- Visible front of a white desk drawer; it closes against a box 430 mm wide and 175 mm high and must cover its edges.
- Datum: the box's underside and the drawer's centreline.
- Two drawer sides, 12 mm thick, butt against the back of it, centred 180.8 mm either side of the centreline. Each is joined by two 6 x 30 mm dowels, 57 and 121 mm up, with 9 mm of each dowel in this part.
- The drawer's floor is 6 mm thick and 360.8 mm wide. Its underside is 37 mm up, and it enters this part by 5.6 mm.
- Fingers reach up through a notch in the box's bottom, 120 mm wide, centred, and 25 mm deep from the box's front edge. They hook behind the lower edge of this part and pull with up to 25 N.
- Nothing may project from the face or catch clothes.
- 300 a year, damp-wiped indoors.

A plain 430 x 175 mm panel covers the box's edges exactly. It is 15 mm MDF, lacquered white. That thickness takes a 10 mm dowel hole, 1 mm deeper than the dowel needs so that glue has somewhere to go, and still leaves 5 mm before the face.

The work on the back is done in one router set-up, so holes and groove stay true to each other: four 6 mm dowel holes and a groove 6.4 mm wide and 6 mm deep for the floor. The groove stops short of the panel's ends. Its round ends finish at 184 mm from the centreline, behind the drawer sides, which reach to 186.8 mm, so it never shows.

The panel is then turned over and the edges of its face are rounded to 1.5 mm. That is kinder to hands and clothes, and lacquer holds better on a rounded edge than on a sharp one.

CAD program (CadQuery, mm):

```python
"""Drawer front, lying on its face: y points up in the desk, from the box's underside, and the back is at z = 0."""

import cadquery as cq

BOX_W = 430
BOX_H = 175
BOARD = 15
SLIDE_DEEP = 12.7
SIDE_PLAY = 0.5  # each side, for lacquer and error; the slide's sprung tabs take it up
TRAY_T = 12
TRAY_Z = 27
TRAY_W = BOX_W - 2 * (BOARD + SLIDE_DEEP + SIDE_PLAY)
FRONT_R = 1.5
FLOOR_T = 6
FLOOR_Z = 10
GROOVE = 6
FIT = 0.4
TRAY_SPAN = TRAY_W - 2 * (TRAY_T - GROOVE)
DOWEL_D = 6
DOWEL_IN_FRONT = 9
DOWELS = (30, 94)
DOWEL_Y = (TRAY_W - TRAY_T) / 2
FRONT_BORE = DOWEL_IN_FRONT + 1

result = (
    cq.Workplane("XY", origin=(0, 0, -BOARD))
    .box(BOX_W, BOX_H, BOARD, centered=(True, False, False))
    .faces("<Z")
    .edges()
    .fillet(FRONT_R)
    .faces(">Z")
    .workplane(origin=(0, 0, 0))
    .center(0, TRAY_Z + FLOOR_Z + (FLOOR_T + FIT) / 2)
    .slot2D(TRAY_SPAN + FLOOR_T + FIT, FLOOR_T + FIT)
    .cutBlind(-GROOVE)
    .faces(">Z")
    .workplane(origin=(0, 0, 0))
    .pushPoints([(s * DOWEL_Y, TRAY_Z + z) for s in (-1, 1) for z in DOWELS])
    .hole(DOWEL_D, FRONT_BORE)
)
```
